A helmet that carries sensors ahead of the face rests on the wearer's forehead through one pad.

- The shell's inner wall lies within about 3 mm of a 95 mm radius about a vertical axis, for 65° each side of the nose. The pad is attached there.
- The forehead is close to an 80 mm radius about the same axis.
- The shell's rigid lower edge must not touch skin. The pad reaches at least 6 mm below that edge, but no more than 12 mm, since sensors work on the brows.
- It may rise up to 40 mm above the edge.
- At worst it carries the whole weight, 13 N, at no more than 3 kPa on the skin.
- It is worn for an hour at a time, with sweat.
- Ten a year.

The gap between shell and forehead is 95 − 80 = 15 mm, so the pad is 15 mm thick and curved to fit both. Foam suits it: it takes up the few millimetres by which the wall departs from a true arc, and it adapts to foreheads that aren't 80 mm in radius.

The pad spans 126°, just inside the available 130°, and is 36 mm high. Placed 9 mm below the shell's edge, it rises 27 mm above it. Against a straight push on the forehead only the width of its inner face seen from the front counts, 2 × 80 × sin 63° = 143 mm. The 9 mm below the shell's edge have no wall behind them and can't be counted on, so 13 N spreads over 143 × 27 mm, or 3.4 kPa. That misses the 3 kPa allowed. The pad must rise 35 mm above the edge, with BROW_PAD_Z = (-20, 24); 143 × 35 mm then bring it to 2.6 kPa.

It is cut as a plain strip from 15 mm sheet, about 192 mm long at mid-thickness, and bent as it is glued to the wall. The sheet is a soft open-cell polyurethane foam, of a grade that 3 kPa squeezes by 40%, or 6 mm. A closed-cell foam such as EVA would keep sweat out, but at that pressure it gives by less than 1 mm. So the soft foam gets a thin cover of stretchy polyurethane-coated fabric, wrapped round its edges and glued at the back, which keeps sweat out and can be wiped clean. Ten a year don't justify a foam mould. Bent cold, the strip would pull away from the wall at its ends, so contact adhesive holds it over its whole back.

The model, in build123d:

```python
"""Brow pad. In the model y points up, and the shell's lower edge lies at y = -9.
BROW_PAD_Z gives the pad's lower and upper edge from the helmet's own zero, 11 mm above the shell's edge."""

from build123d import *

FOAM = 15
BROW_PAD_R, BROW_PAD_ARC, BROW_PAD_Z = 95, 126, (-20, 16)


def curved_pad(radius, arc, wide, thick):
    """Foam bent about y; the origin is the middle of its outer face, and z points out."""
    with BuildPart() as pad:
        with BuildSketch(Plane(Pos(0, 0, -radius) * Rot(0, -arc / 2, 0) * Rot(0, 90, 0))):
            with Locations((thick / 2 - radius, 0)):
                Rectangle(thick, wide)
        revolve(axis=Axis((0, 0, -radius), (0, 1, 0)), revolution_arc=arc)
    return pad.part


BROW_PAD = (BROW_PAD_R, BROW_PAD_ARC, BROW_PAD_Z[1] - BROW_PAD_Z[0], FOAM)

result = curved_pad(*BROW_PAD)
```
